A recovery winch's rope leaves a robot's hull through a round steel eye, and this part holds that eye between the hull's two steel side walls, which are 5 mm thick and whose inner faces are 330 mm apart. The eye's shank, 24.9 mm in diameter, sits midway between the walls and points along the rope; a clip behind the part retains it, and its length can follow the part. The walls end 12 mm above the shank's axis. The rope pulls with up to 11 kN and may turn by 90 degrees at the eye, so 11 kN acts along the shank and 11 kN across it, in any direction. The pull across acts at the eye's mouth, 47 mm ahead of the part's front face. There is room for 54 mm in height and 40 mm along the shank. It gets wet and muddy. Sixty are needed a year.

The load is a point force at mid-span, in two directions at once, and the pull across has a lever, as it acts ahead of the bar. A plain flat bar of S355, 50 high and 40 deep, is sawn to 330 mm, drilled once and welded between the walls. The top 13 mm of its ends stands above the walls, so the upper weld runs along the walls' edge.

The 25 mm hole lies just where bending is greatest, so I size the bar there. If the walls gave no fixity, each pull would make 11 kN × 330 / 4 = 908 N·m. Along the shank, the net 25 x 40 section sees 136 MPa. Across it, with the full 50 mm of height, the stress is 62 MPa. Together that is 198 MPa, and the lever comes on top. A sideways pull, 67 mm ahead of the bar's middle, makes 737 N·m, half of it on each side of the eye: 55 MPa, and 6 MPa more from the pull itself. A pull aslant at 45 degrees brings 0.71 of the upright and the sideways stress, so the sum is 136 + 0.71 × (62 + 61) = 223 MPa, against the 345 MPa yield of this thickness. The welded ends help little, as the 5 mm walls bend too easily.

So the bar takes all 40 mm of the room along the shank. One 30 mm deep would seem to pass, at 325 MPa without the lever; with it, the same sum gives 370 MPa, 7% past yield. The eye's shank has to be 10 mm longer than for such a bar, which I ask of its designer.

The bore is masked when the hull is powder coated, so the shank still enters with 0.1 mm of play.

CAD program (OpenSCAD, mm):

```openscad
// Hawse beam. It takes the rope's side pull, and the hook when it comes home, to the hull's sides

$fn = 96;

HULL_HALF = 170;
HULL_WALL = 5;
HULL_IN = HULL_HALF - HULL_WALL;
HAWSE_BEAM = [50, 40];
HAWSE_HOLE = 25;

high = HAWSE_BEAM[0];
deep = HAWSE_BEAM[1];
eps = 0.01;

// A box between two values on each axis.
module block(x, y, z) {
    translate([x[0], y[0], z[0]])
        cube([x[1] - x[0], y[1] - y[0], z[1] - z[0]]);
}

module bore(d, depth) {
    translate([0, 0, -depth - eps])
        cylinder(d = d, h = depth + 2 * eps);
}

difference() {
    block([-HULL_IN, HULL_IN], [-high / 2, high / 2], [-deep, 0]);
    bore(HAWSE_HOLE, deep);
}
```
